Four posts hold a drone's power distribution board above its lower hub plate, so that heavy battery leads can come up from beneath. Heights are from the plate's top face.

- The board's underside lies at 18 mm.
- Below, an M3 screw comes through the 3 mm plate and enters the post by 5 mm.
- Above, an M3 screw comes through the 2 mm board and enters by 6 mm.
- Round each board hole a circle of 8.2 mm is free of copper. Metal must stay inside it, as the board carries 50 V.
- Pulling a tight plug can put 60 N sideways on the top of one post.
- 600 a year.

The copper-free circle decides the diameter. A 6 mm round post leaves 1.1 mm all round inside the 8.2 mm, and still has a 1.5 mm wall outside an M3 thread. A hexagon would give a spanner grip, but its corners would use up part of that margin.

Sideways, 60 N at 18 mm is 1.1 N m. On a 6 mm tube with a 3 mm bore (20 mm³) that makes about 54 MPa, which 6061-T6 carries easily. The post is turned from bar and cut to 18 mm.

Each end is tapped 7 mm deep, more than either screw needs. The tapping drills go 9 mm deep for the tap's lead, so they meet in the middle. Both outer edges have a 0.3 mm chamfer, which keeps burrs off the board's varnish.

CAD program (OpenSCAD, mm):

```openscad
// Board post.

$fn = 96;

SPACER_D = 6;
SPACER_THREAD = 7;
BOARD_LIFT = 18;
length = BOARD_LIFT;

edge = 0.3;
thread_r = 1.5;
bore_r = 1.25;
eps = 0.01;

module post() {
    r = SPACER_D / 2;
    rotate_extrude()
        polygon([
            [0, 0],
            [r - edge, 0],
            [r, edge],
            [r, length - edge],
            [r - edge, length],
            [0, length]
        ]);
}

module spacer() {
    difference() {
        post();

        // A thread in each end, joined by a narrower bore
        for (z = [-eps, length - SPACER_THREAD])
            translate([0, 0, z])
                cylinder(r = thread_r, h = SPACER_THREAD + eps);
        translate([0, 0, -eps])
            cylinder(r = bore_r, h = length + 2 * eps);
    }
}

spacer();
```
